This part tops a robot's lift tower: it hangs the lift screw and its motor, and ties the uprights together. Origin: screw axis, at the uprights' top; z up.
- Flat mast, x 26 to 36, y ±42: M5 threads (31, ±34), 4 mm dowels (31, ±20). Two round columns: M6 threads at (−122, −44), (−122, 20).
- Screw: shoulder at z 2, then two 8 x 22 x 7 bearings. Thrust 640 N either way. A ring on top holds them, three M3 on a 32 mm circle.
- Motor at (−75, 0), hanging, flange at z 10: 56.4 mm square, M5 threads on a 47.14 mm square, pilot 38.1 mm. It shifts ±2 mm in x to tighten a belt.
- Underneath: brake, three M3 on a 42 mm circle; M4 buffer stud (6, 33).
- M4 cover pillars: x −96 and 18, y −46 and 50. Rear panel at y 64.5: M3 at x −110 and −20, z 8.
- The hood leaves x −162 to 63, y from −60.
- 200 yearly.

The bearing pair sets the thickness: 14 mm of bearings plus a 2 mm lip under them makes 16 mm. The lip carries 640 N in shear over π × 22 × 2 = 138 mm², under 5 MPa.

One plate, 170 x 120.5 mm, reaches from the mast to the columns and back to the rear panel. Screw and motor therefore share one piece, and the belt's pull stays inside it.

Over the motor, from below, I mill a pocket 10 mm deep and 64 x 60 mm wide. It puts the flange at its height and lets the 56.4 mm body shift 2 mm each way. The remaining 6 mm have slots for the pilot and the four screws, all 4 mm longer than wide.

The dowel holes are a sliding fit, and are reamed together with the mast's once both are squared.

I mill it from 6061-T6 aluminium from both sides. The panel's threads in the rear edge are made in a jig.

CAD program (FreeCAD, mm):

```python
"""Crown. Here the screw axis stands at x 30, y 0, and the uprights' top at z 880; the brief counts from there."""

import math
import FreeCAD as App
import Part
from FreeCAD import Vector

FRONT, DOWN, UP = Vector(0, -1, 0), Vector(0, 0, -1), Vector(0, 0, 1)
SIDES = (-1, 1)
SHEET = 1.5  # covers; bent at a radius of one thickness
LEAD_IN = 0.5  # chamfer of bores and shaft ends
BELT_TAKE_UP = 2  # of a motor in its slots, each way
TOWER_Y = (-62, 66)
MAST_X = (56, 66)
MAST_Z = (600, 880)
CROWN_X = -104
CROWN_Y = -56
CROWN_TOP = 896
COLUMNS = ((-92, -44), (-92, 20))
SCREW_X = 30
Z_BUFFER_AT = (36, 33)
Z_MOTOR_X = -45
Z_MOTOR_Z = 890
COVER_POSTS = [(x, y) for x in (-66, 48) for y in (-46, 50)]
RETAINER = (40, 2)
NEMA23 = dict(side=56.4, holes=47.14, pilot=38.1, shaft=8, reach=21)
BEARING_708 = (8, 22, 7)
BRAKE_L = 14
BRAKE_PCD = 42
THREAD_PITCH = {2.9: 1.3, 3: 0.5, 3.5: 1.3, 4: 0.7, 4.2: 1.4, 5: 0.8, 6: 1, 8: 1.25, 10: 1.5}
CLEARANCE = {2.9: 3.4, 3: 3.4, 3.5: 4, 4: 4.5, 4.2: 4.8, 5: 5.5, 6: 6.6}


def corners(x, y, at=(0, 0)):
    return [(at[0] + i * x, at[1] + k * y) for k in SIDES for i in SIDES]


def span(middle, size):
    return middle - size / 2, middle + size / 2


def both(half):
    return -half, half


def circle_of(count, diameter, at=(0, 0)):
    return [(at[0] + diameter / 2 * math.cos(2 * math.pi * k / count), at[1] + diameter / 2 * math.sin(2 * math.pi * k / count)) for k in range(count)]


CROWN_SCREWS = [(sum(MAST_X) / 2, side * 34) for side in SIDES]
CROWN_DOWELS = [(sum(MAST_X) / 2, side * 20) for side in SIDES]
RETAINER_SCREWS = [Vector(x, y, CROWN_TOP + RETAINER[1]) for x, y in circle_of(3, 32, (SCREW_X, 0))]
Z_MOTOR_SCREWS = corners(NEMA23["holes"] / 2, NEMA23["holes"] / 2, (Z_MOTOR_X, 0))
BRAKE_SCREWS = [Vector(x, y, MAST_Z[1] - BRAKE_L) for x, y in circle_of(3, BRAKE_PCD, (SCREW_X, 0))]
TOWER_BACK_SCREWS = [Vector(x, TOWER_Y[1], CROWN_TOP - 8) for x in (-80, 10)]


def block(x, y, z, radius):
    """A box between the given limits, with its upright edges rounded."""
    box = Part.makeBox(x[1] - x[0], y[1] - y[0], z[1] - z[0], Vector(x[0], y[0], z[0]))
    upright = [e for e in box.Edges if e.BoundBox.XLength < 0.001 and e.BoundBox.YLength < 0.001]
    return box.makeFillet(radius, upright)


def holes(reach, d, centres):
    return [Part.makeCylinder(d / 2, reach[1] - reach[0], Vector(x, y, reach[0])) for x, y in centres]


def tap(d, length, way, seats):
    """A blind thread and the drilled hole under it, for each screw."""
    pitch = THREAD_PITCH[d]
    depth = length + 2 * pitch
    tools = []
    for at in seats:
        tools.append(Part.makeCylinder(d / 2, depth, at, way))
        tools.append(Part.makeCylinder((d - pitch) / 2, depth + 2 * pitch, at, way))
    return tools


def seat(centre, z, d, depth, mouth=LEAD_IN):
    """A seat with a lead-in, entered from above at height z."""
    x, y = centre
    return [
        Part.makeCone(d / 2 + mouth, d / 2, mouth, Vector(x, y, z), DOWN),
        Part.makeCylinder(d / 2, depth - mouth, Vector(x, y, z - mouth), DOWN),
    ]


def slots(reach, size, centres):
    """Slots of an overall length along X and a width."""
    length, width = size
    r, half = width / 2, (length - width) / 2
    tools = []
    for x, y in centres:
        a, b = Vector(x - half, y - r, reach[0]), Vector(x + half, y - r, reach[0])
        c, d = Vector(x + half, y + r, reach[0]), Vector(x - half, y + r, reach[0])
        wire = Part.Wire([
            Part.LineSegment(a, b).toShape(),
            Part.Arc(b, Vector(x + half + r, y, reach[0]), c).toShape(),
            Part.LineSegment(c, d).toShape(),
            Part.Arc(d, Vector(x - half - r, y, reach[0]), a).toShape(),
        ])
        tools.append(Part.Face(wire).extrude(UP * (reach[1] - reach[0])))
    return tools


z, motor, screw = (MAST_Z[1], CROWN_TOP), (Z_MOTOR_X, 0), (SCREW_X, 0)
crown = block((CROWN_X, MAST_X[1]), (CROWN_Y, TOWER_Y[1] - SHEET), z, 4)
crown = crown.cut(block(span(Z_MOTOR_X, 60 + 2 * BELT_TAKE_UP), both(30), (z[0], Z_MOTOR_Z), 5))
for d, centres in ((NEMA23["pilot"] + 0.1, [motor]), (CLEARANCE[5], Z_MOTOR_SCREWS)):  # the motor slides to tighten its belt
    crown = crown.cut(slots(z, (d + 2 * BELT_TAKE_UP, d), centres))
crown = crown.cut(seat(screw, CROWN_TOP, BEARING_708[1], 2 * BEARING_708[2]))
crown = crown.cut(holes(z, BEARING_708[1] - 4, [screw]))
crown = crown.cut(holes(z, 4, [Z_BUFFER_AT, *COVER_POSTS]))
crown = crown.cut(holes(z, CLEARANCE[5], CROWN_SCREWS) + holes(z, CLEARANCE[6], COLUMNS))
crown = crown.cut(tap(3, 8, DOWN, RETAINER_SCREWS) + tap(3, 20, UP, BRAKE_SCREWS) + tap(3, 8, FRONT, TOWER_BACK_SCREWS))
crown = crown.cut(holes(z, 4, CROWN_DOWELS))

result = crown
Part.show(result)
```
